The shaft that tips a robot's target passes through two 4 mm steel walls, each with a 50 mm hole and four 6.6 mm holes on a 66 mm circle. Outside each wall, this piece must hold a sealed 6005 bearing (25 x 47 x 12 mm) and a 32 x 47 x 7 mm lip seal against rain. The target's hub turns 31 mm from the wall's outer face. On one side the same M6 screws go on into the gearbox behind the wall, so nothing may stand out inside. The bearing sees about 1 kN across the shaft when the target lands on its stop. Eighty a year.

Bearing and seal share one outside diameter, so a single 46.98 mm bore takes both from the outer side. It is turned in one holding, which keeps the seal true to the bearing. The bore ends at a shoulder with a 41 mm opening, and the bearing rests there 3 mm from the wall. With 1 mm between bearing and seal the body comes to 23 mm thick, 8 mm clear of the turning hub; the heads of the M6 cap screws take 6 mm of that and leave 2 mm. A 49.5 mm spigot places it in the wall's hole with 0.25 mm of play all round, and the shaft lines up both housings before their screws are tightened. The spigot is only 3 mm long, so it stays inside the 4 mm sheet and doesn't touch the gearbox. The 80 mm outside leaves 3.7 mm round the screw holes. At 1 kN, 6061 is strong enough and quick to turn from bar; it stands the weather uncoated.

The model, in build123d:

```python
"""Tilt bearing housing."""

import math
from build123d import *

CLEAR = {3: 3.4, 4: 4.5, 5: 5.5, 6: 6.6, 8: 9, 10: 11}
N7 = -0.02
TILT_BEARING_D = 47
TILT_SHOULDER = 3
TILT_BORE = 41
TILT_SEAT = TILT_BEARING_D + N7
TILT_HOUSING_D = 80
TILT_HOUSING_T = 23
TILT_PCD = 66
TILT_SPIGOT = (49.5, 3)


def on_circle(diameter, count, start=0):
    return [(diameter / 2 * math.cos(a), diameter / 2 * math.sin(a)) for a in (math.radians(start + 360 * k / count) for k in range(count))]


def outline(plane, points, radius=0):
    """A polygon; a third number at a point is that corner's radius."""
    with BuildSketch(plane) as s:
        with BuildLine():
            Polyline(*[p[:2] for p in points], close=True)
        make_face()
        for p in points:
            if r := p[2] if len(p) > 2 else radius:
                fillet(s.vertices().sort_by_distance(p[:2])[0], r)
    return s.sketch


def circles(plane, *sets):
    """Circles on a plane: each set is (diameter, centres)."""
    with BuildSketch(plane) as s:
        for diameter, centres in sets:
            with Locations(*centres):
                Circle(diameter / 2)
    return s.sketch


def turned(points):
    """Half the section of a round piece about z, from (diameter, z) points."""
    return outline(Plane.XZ, [(d / 2, *rest) for d, *rest in points])


TILT_HOLES = on_circle(TILT_PCD, 4, 45)
TILT_HOUSING_BORE = [(TILT_SEAT + 1, TILT_HOUSING_T), (TILT_SEAT, TILT_HOUSING_T - 0.5), (TILT_SEAT, TILT_SHOULDER), (TILT_BORE, TILT_SHOULDER), (TILT_BORE, -TILT_SPIGOT[1])]

d, t, (spigot, depth) = TILT_HOUSING_D, TILT_HOUSING_T, TILT_SPIGOT
with BuildPart() as p:
    revolve(turned([(spigot - 1, -depth), (spigot, 0.5 - depth), (spigot, 0), (d - 1, 0), (d, 0.5), (d, t - 1), (d - 2, t), *TILT_HOUSING_BORE]), Axis.Z)
    extrude(circles(Plane.XY, (CLEAR[6], TILT_HOLES)), t, mode=Mode.SUBTRACT)

result = p.part
```
